A steel lid of 0.5 kg hangs on two hinges at the front of an indoor electrical enclosure. This part joins the lid to one hinge pin. All positions are from the pin's axis.

- Pin: 2.5 mm diameter, fixed at both ends in two ears 12 mm apart. The ears have a radius of 2.5 mm.
- Lid: 1 mm steel. Its inner face is a plane 1.3 mm from the axis and begins about 2.5 mm along from it.
- The enclosure's flat front lies 2.7 mm behind the axis, and nothing may rub on it.
- The lid turns freely through 159 degrees.
- Each hinge carries about 2.5 N of lid weight and is the lid's earth path.
- The lid is powder-coated, about 0.07 mm thick.
- 100,000 a year.

The front face is 2.7 mm from the axis, so the knuckle must stay inside that radius. A 2.6 mm bore with 1.2 mm strip around it gives 2.5 mm and leaves 0.2 mm.

I make it from S355 strip in a progressive die: notch, emboss, curl, cut off. The curl covers three quarters of a turn. Its 1.3 mm opening is smaller than the 2.5 mm pin, so the pin cannot slip out.

The knuckle is 11.7 mm wide, which leaves 0.15 mm to each ear. Past 2.8 mm from the axis the leaf is clear of the ears and widens to 14 mm. That gives a flat against the lid's inner face for projection welds. A plain flat would spread the welding current over more than 40 mm² and could not be welded that way. Two projections embossed toward the lid gather it on tips of 1.25 mm diameter, about 2.5 mm² in all. They are 2.5 mm across at the root and 0.6 mm high, 4.3 mm along from the axis and 3.5 mm to each side of the leaf's middle. The weld melts them down, and the flat closes on the lid. The flat ends 6 mm from the axis with 2 mm corner radii.

Powder would close the 0.05 mm gap around the pin. The leaf is therefore blackened, masked against powder and oiled.

CAD program (FreeCAD, mm):

```python
"""Hinge leaf. A knuckle curled round the pin; its flat is projection-welded inside the lid."""

import FreeCAD as App
import Part
from FreeCAD import Vector

HINGE_W = 14
KNUCKLE_BORE = 2.6
KNUCKLE_W = 11.7
LEAF_T = 1.2
LEAF_L = 6
LEAF_NECK = 2.8
LEAF_CORNER_R = 2
PROJECTION_D = 2.5
PROJECTION_H = 0.6
PROJECTION_X = 4.3
PROJECTION_Z = 3.5

bore = KNUCKLE_BORE / 2
bottom = -bore - LEAF_T

# Three quarters of a turn, open between the neck and +x
base = Vector(0, 0, -KNUCKLE_W / 2)
curl = Part.makeCylinder(bore + LEAF_T, KNUCKLE_W, base, Vector(0, 0, 1), 270)
curl = curl.cut(Part.makeCylinder(bore, KNUCKLE_W, base))

neck = Part.makeBox(LEAF_NECK, LEAF_T, KNUCKLE_W, Vector(0, bottom, -KNUCKLE_W / 2))
flat = Part.makeBox(LEAF_L - LEAF_NECK, LEAF_T, HINGE_W, Vector(LEAF_NECK, bottom, -HINGE_W / 2))
leaf = curl.multiFuse([neck, flat]).removeSplitter()

# Corners at the free end of the flat
corners = [e for e in leaf.Edges
           if e.CenterOfMass.x > LEAF_L - 0.01 and abs(e.Length - LEAF_T) < 0.01]
leaf = leaf.makeFillet(LEAF_CORNER_R, corners)

# Weld projections toward the lid, each embossed from a dimple behind it
for z in (-PROJECTION_Z, PROJECTION_Z):
    projection = Part.makeCone(PROJECTION_D / 2, PROJECTION_D / 4, PROJECTION_H,
                               Vector(PROJECTION_X, -bore, z), Vector(0, 1, 0))
    dimple = Part.makeCone(PROJECTION_D / 2, PROJECTION_D / 4, PROJECTION_H,
                           Vector(PROJECTION_X, bottom, z), Vector(0, 1, 0))
    leaf = leaf.fuse(projection).cut(dimple)

result = leaf
Part.show(result)
```
